A welded steel machine frame has a base rail and a table rail on each side, both 50 mm wide, with 564 mm between their facing surfaces. We need the member that joins them 627 mm from the rails' front end. It passes up to 1 kN down from the table rail, and it backs the upright joint between two side panels, whose edges stand 3 mm to either side of its middle and lie against the rails' outer faces. Indoor workshop use; ten a year.

The part is a strut and a backing strip at once, so I take square tube as wide as the rails: 50 x 50 x 3 mm in S235. Its outer face is then flush with theirs, and the panels lie flat across the joint with 17 mm of flat steel behind each edge. The load is no issue: 1,000 N on about 550 mm² is under 2 MPa.

It is sawn square to 564 mm and welded between the rails, then painted with the frame. On the outer face the rails' rounded corners fall away under the tube's wall; that seam is filled and ground flush before painting, or its bead would hold the panels off. Welding closes both ends, so a 3.5 mm hole, 40 mm above the lower end, lets the hot air out while the last seam is made. The panels need no screws here, so the tube has no other holes.

The model, in FreeCAD:

```python
"""Panel upright. Its origin is on the floor under its middle, 216 below its lower end; z is up, y runs along the rails to the rear."""

import FreeCAD as App
import Part
from FreeCAD import Vector

TUBE_W = 50
TUBE_H = 100
WALL = 3
FLOOR_GAP = 100
FOOT_T = 16
BASE_Z = FLOOR_GAP + FOOT_T
TABLE_Z = 880
RECESS_Z = (BASE_Z + TUBE_H, TABLE_Z - TUBE_H)
VENT = 3.5


def rounded_bar(w, h, radius, span):
    """Upright bar centred on the z axis, with its long edges rounded."""
    bar = Part.makeBox(w, h, span[1] - span[0], Vector(-w / 2, -h / 2, span[0]))
    long_edges = [e for e in bar.Edges if e.BoundBox.ZLength > 1]
    return bar.makeFillet(radius, long_edges)


def tube(w, h, wall, span):
    """Rectangular hollow section, 2 mm radius inside."""
    outside = rounded_bar(w, h, wall + 2, span)
    inside = rounded_bar(w - 2 * wall, h - 2 * wall, 2, span)
    return outside.cut(inside)


span = RECESS_Z

part = tube(TUBE_W, TUBE_W, WALL, span)
vent = Part.makeCylinder(VENT / 2, WALL, Vector(0, TUBE_W / 2, span[0] + 40), Vector(0, -1, 0))

result = part.cut(vent)
Part.show(result)
```
